This is the upper bar of a parallelogram that lifts the planting gear behind a transplanter. It joins two cross sleeves, each 32 mm outside and 242 long, whose axes are parallel and 680 apart. The sleeves turn on greased pins. It lies on the machine's centre plane. With the bar at its lowest, sloping 38 degrees down to the rear, the eye of a cylinder rod, 48 mm round, sits 65 straight below the front sleeve's axis, and the bar must clear it. At its highest the bar slopes 7 degrees up to the rear, under a fixed cross beam whose underside lies 42 above the front sleeve's axis, from 100 to 150 behind it. An upright plate on the gear stands 32 behind the rear sleeve's axis. The bar must clear both. The hanging gear pulls on the bar with 4 kN; take 8 kN for bumps. Stones under the gear can also push. Mud, water and pressure washing are normal. 1,000 a year.

A bar that is pulled, sometimes pushed, and now and then wrung by the gear wants a closed section. I use 40 x 40 x 3 box in S355, sawn to 728. Flat bar would take the pull, but would bend and twist far more easily.

Each sleeve goes through a 32.3 mm hole in both side walls and is welded all round, so the long sleeve can't rock. Holes of 32 would be no wider than the sleeves, and leave no play to push them through. The weakest section is across such a hole: about 237 mm2 remain, and 8 kN give 34 MPa. The ends run 26 (front) and 22 (rear) past the hole centres, leaving just under 10 and 6 of wall beyond the holes. With the bar at its lowest, the rear end reaches 22 cos 38 + 20 sin 38 = 30 behind the sleeve's axis, 2 short of the plate. Turned end for end, the bar would reach 33 and hit it, so the short end must go to the rear.

Through open ends, mud and wash water would get in past the sleeves, through gaps of 1 mm, and rust the box from inside. So a 3 mm plate, 33 square, closes each end, set 2 deep and welded all round. The weld stays inside the end and takes nothing from the 2 at the upright plate; the rear plate stands 1 off its sleeve. The box is then airtight, so paint it: in a galvanising bath the shut-in air could burst it.

The cylinder's eye and the cross beam limit the depth. Square to the bar the eye lies 51 from its axis; less 20 for half the box and 24 for the eye, 7 remain. The beam is the tighter limit: at full lift the bar's top stands 150 tan 7 + 20 / cos 7 = 39 above the front sleeve's axis under the beam's rear edge, and 3 remain.

CAD program (CadQuery, mm):

```python
"""Top link. z runs along the bar to the rear, from the front sleeve's axis; x runs along the sleeves."""

import cadquery as cq

LINK = 680
TOP_LINK = {"w": 40, "h": 40, "wall": 3, "r": 4}


def bar(w, h, r, start, end):
    """A solid bar along z with rounded corners."""
    return (
        cq.Workplane("XY", origin=(0, 0, start))
        .rect(w, h)
        .extrude(end - start)
        .edges("|Z")
        .fillet(r)
    )


w, h, wall, r = (TOP_LINK[k] for k in ("w", "h", "wall", "r"))
result = bar(w, h, r, -26, LINK + 22).cut(bar(w - 2 * wall, h - 2 * wall, r - wall, -26, LINK + 22))

for start in (-24, LINK + 17):  # end plates 33 square, drawn with the welds that join them to the walls
    result = result.union(cq.Workplane("XY", origin=(0, 0, start)).rect(35, 35).extrude(3))

# play for the sleeves of 32
result = result.cut(
    cq.Workplane("YZ").pushPoints([(0, 0), (0, LINK)]).circle(32.3 / 2).extrude(45, both=True)
)
```
